A track's end wheel slides lengthwise to set the tension, but the tension rod pushes only on the outer end of its axle. We need a part that keeps the axle square while it is moved.

From the axle's centre: the wheel has radius 80, and its hub and spacers measure 69.2 mm along the axle. It sits in a channel between two upright plates 76 mm apart, under a ceiling 36 mm above the axle, which has a 32 mm wide opening for the wheel. One M12 bolt passes through both plates and the axle, and clamps all of it once the tension is set. Toward the machine's middle, the next wheel's rim is never nearer than 125 mm. Along the bottom, the tips of the track's guide lugs run 56 mm below the axle. The track loads the wheel with up to 3 kN. Mud gets everywhere. Make 800 a year.

A U round the wheel ties both axle ends together and uses the channel's plates as guides. It measures 75.5 mm outside in the 76 mm gap. With legs 108 long, that half millimetre lets the fork skew by no more than 0.3 degrees. The M12 bolt has 1 mm of play in the fork's 13 mm holes, 72.5 mm apart, so the axle can skew by up to 0.8 degrees more, 1.1 in all, until the tightened bolt presses legs and spacers flat together.

Flat bar of S355, 65 × 3 mm, needs only sawing, two bends and drilling. Inside, the legs are 69.5 apart, 0.3 more than the hub and spacers, and the bolt draws that shut. The back stands 89 mm from the axle, 9 clear of the wheel, and ends at 92, well short of the next wheel. The 65 mm height leaves 3.5 mm under the ceiling, so the fork's back can rise by only some 2 degrees while the bolt is loose. Nothing stops it from dropping, though: the short nose doesn't meet the ceiling in time, and at about 15 degrees the back lies on the track's guide lugs. Whoever sets the tension must hold the back up with a bar from below until the bolt is tight; level, it clears the lugs by 23.5 mm. The clamped plates carry the track's load, so 3 mm is enough for a guide.

The part in CadQuery (millimetres):

```python
"""Idler fork. It slides between the channel's plates and keeps the axle square, so that one rod on the outside tensions the track. The ceiling keeps its back from rising, not from dropping.
The origin is the axle's centre: x points toward the machine's middle, y is upright and z runs along the axle."""

import cadquery as cq

DECK_T = 3
FRAME_T = 4
CLEAR = {4: 4.5, 5: 5.5, 6: 6.6, 8: 9, 10: 10.5, 12: 13}
TRACK_Y = 515
BEAM_Y = 557
FORK = BEAM_Y - FRAME_T - TRACK_Y
STACK_HALF = FORK - 0.25  # half the fork's outside width: 0.25 of play on each side in the welded and coated channel, which the bolt then draws shut
CRADLE_H = 65
CRADLE_NOSE = 16
CRADLE_BACK = 89
BEND_R = 1.5 * DECK_T  # inner radius

inside = (
    cq.Workplane("XY", origin=(-CRADLE_NOSE, 0, 0))
    .box(CRADLE_NOSE + CRADLE_BACK, CRADLE_H, 2 * (STACK_HALF - DECK_T), centered=(False, True, True))
    .edges("|Y and >X")
    .fillet(BEND_R)
)

fork = (
    cq.Workplane("XY", origin=(-CRADLE_NOSE, 0, 0))
    .box(CRADLE_NOSE + CRADLE_BACK + DECK_T, CRADLE_H, 2 * STACK_HALF, centered=(False, True, True))
    .edges("|Y and >X")
    .fillet(BEND_R + DECK_T)
    .cut(inside)
    .faces(">Z")
    .workplane(origin=(0, 0, 0))
    .hole(CLEAR[12])
)

result = fork
```
